This is the lower hub plate of a 2.6 kg four-rotor camera drone. It joins arms, legs and power board. Datum: plate centre, x right as seen from the front, y rearward; turns are as seen from above.

- Four arms lie on the diagonals. Clamp blocks 35 mm wide and 6 long sit at radii 70 and 100, each with an M3 bolt 14 mm anticlockwise of the arm's axis. An M3 peg bolt crosses each axis at radius 100.
- Each arm lifts 14 N at radius 325.
- Legs bolt on from below with M3 at x = ±21.5 and ±40.5, y = ±47. Nobody can hold a nut above.
- The board stands on M3 posts on the x and y axes at radius 31.8. Two 5.5 mm leads rise in the middle; a cable tie, 3.6 x 1.2 mm, holds them under the plate and passes it at x = ±10.4, y = 40.
- Cable ties round the speed controllers pass the plate at x = ±83, y = ±27, and camera leads at x = ±76, y = -31.
- A rubber-mounted bracket, 36 wide at y = -86 to -83, and its servo, x = -8 to 12 and back to y = -59, need 5 mm free all round.
- Aerials sit close by, and one hangs through the plate in a 2 mm tube at x = 88, y = -57.
- 20 a year.

The plate sits among aerials and under a live board, so it must neither screen nor conduct. Phenolic laminate, 2 mm thick, does neither and is routed straight from a drawing, with no tooling for 20 a year.

An arm's 14 N at radius 325 becomes 14 x 255/30 = 119 N at the outer clamp. The clamp's corners reach radius 104.5, so the disc is 218 mm across and leaves 4.5 mm of rim beyond them.

The front notch has two steps: 56 mm wide for the bracket, then 36 mm wide back to y = -54 for the servo. The smallest gap is over 5 mm, and the narrow step leaves more plate ahead of the front leg bolts.

The leg holes are 4.2 mm, for press-in nuts that need no holding. The 50 mm centre hole passes the leads and leaves 5 mm to the board's screw holes. Windows between the clamps save mass, and slots at the sides pass cable ties and leads.

The model, in FreeCAD:

```python
"""Bottom plate."""

import FreeCAD as App
import Part
from FreeCAD import Vector
from math import cos, radians, sin, sqrt

M3_CLOSE = 3.2
BROACH_D = 4.2
PLATE = 2
BOTTOM_R = 109
CORNER_R = 4  # windows in the plate
BOTTOM_HOLE_D = 50
NOTCH = [(28, -77), (18, -54)]  # half width and end of the two steps in which the bracket and its servo float
MID_SLOT = (84, 36, 12)  # centre, length, width
SIDE_SLOT = (83, 22, 10)
SIDE_SLOT_Y = 31
REAR_WINDOW, REAR_BRIDGE = (77, 21, 40), 14  # centre, width and length, on each side of the bridge
ARM_WINDOW = (85, 18, 22)  # between the clamps: centre, length, width
ARM_ANGLES = (-135, -45, 45, 135)
CLAMP_AT = (70, 100)
CLAMP_BOLT = 14
PEG_R = CLAMP_AT[1]
RAIL_X = 31
RAIL_BOLT = 9.5
LEG_Y = (-47, 47)
LEAD_TIE_X = 9.8
LEAD_TIE_Y = 40
BOARD_HOLE_R = 45 / sqrt(2)  # standard 45 mm square
TIE_T = 1.2
TIE_HOLE_D = 4.4
WHIP_AT = (88, -57)
WHIP_D = 2

Z = Vector(0, 0, 1)


def polar(r, angle):
    return r * cos(radians(angle)), r * sin(radians(angle))


def on_arms(*spots):
    """Spots given along and across an arm, on all four arms."""
    turned = [App.Rotation(Z, a).multVec(Vector(x, y, 0)) for a in ARM_ANGLES for x, y in spots]
    return [(v.x, v.y) for v in turned]


def holes(spots, d):
    return [Part.makeCylinder(d / 2, PLATE, Vector(x, y, 0)) for x, y in spots]


def upright_edges(shape):
    return [e for e in shape.Edges if e.BoundBox.ZLength > PLATE / 2]


def window(x, y, length, width):
    """Rectangular cutter with rounded corners, centred on x, y."""
    box = Part.makeBox(length, width, PLATE, Vector(x - length / 2, y - width / 2, 0))
    return box.makeFillet(CORNER_R, upright_edges(box))


def slot(x, y, length, width):
    """Round-ended cutter along X, centred on x, y."""
    r = width / 2
    h = length / 2 - r
    a, b = Vector(x - h, y - r, 0), Vector(x + h, y - r, 0)
    c, d = Vector(x + h, y + r, 0), Vector(x - h, y + r, 0)
    wire = Part.Wire([
        Part.LineSegment(a, b).toShape(),
        Part.Arc(b, Vector(x + h + r, y, 0), c).toShape(),
        Part.LineSegment(c, d).toShape(),
        Part.Arc(d, Vector(x - h - r, y, 0), a).toShape(),
    ])
    return Part.Face(wire).extrude(Vector(0, 0, PLATE))


LEG_BOLTS = [(s * (RAIL_X + side * RAIL_BOLT), y) for y in LEG_Y for s in (1, -1) for side in (-1, 1)]
BOARD_HOLES = [polar(BOARD_HOLE_R, a) for a in (0, 90, 180, 270)]

# round outline with the stepped notch
(outer, outer_end), (inner, inner_end) = NOTCH
rim_y = -sqrt(BOTTOM_R**2 - outer**2)
right = [(outer, rim_y), (outer, outer_end), (inner, outer_end), (inner, inner_end)]
points = [Vector(x, y, 0) for x, y in right] + [Vector(-x, y, 0) for x, y in reversed(right)]
rim = Part.Arc(points[-1], Vector(0, BOTTOM_R, 0), points[0]).toShape()
outline = Part.Wire([rim] + Part.makePolygon(points).Edges)
plate = Part.Face(outline).extrude(Vector(0, 0, PLATE))
plate = plate.makeFillet(CORNER_R - 1, upright_edges(plate))

cutters = holes([(0, 0)], BOTTOM_HOLE_D)
cutters += [window(s * (REAR_BRIDGE + REAR_WINDOW[1]) / 2, *REAR_WINDOW) for s in (-1, 1)]
cutters += [window(ARM_WINDOW[0], 0, *ARM_WINDOW[1:]).rotated(Vector(0, 0, 0), Z, a) for a in ARM_ANGLES]
cutters += [slot(s * MID_SLOT[0], 0, *MID_SLOT[1:]) for s in (-1, 1)]
cutters += [slot(s * SIDE_SLOT[0], t * SIDE_SLOT_Y, *SIDE_SLOT[1:]) for s in (-1, 1) for t in (-1, 1)]
cutters += holes(on_arms(*[(r, CLAMP_BOLT) for r in CLAMP_AT], (PEG_R, 0)) + BOARD_HOLES, M3_CLOSE)
cutters += holes(LEG_BOLTS, BROACH_D)
cutters += holes([WHIP_AT], WHIP_D + 0.1)
cutters += holes([(s * (LEAD_TIE_X + TIE_T / 2), LEAD_TIE_Y) for s in (-1, 1)], TIE_HOLE_D)

result = plate.cut(cutters)
Part.show(result)
```
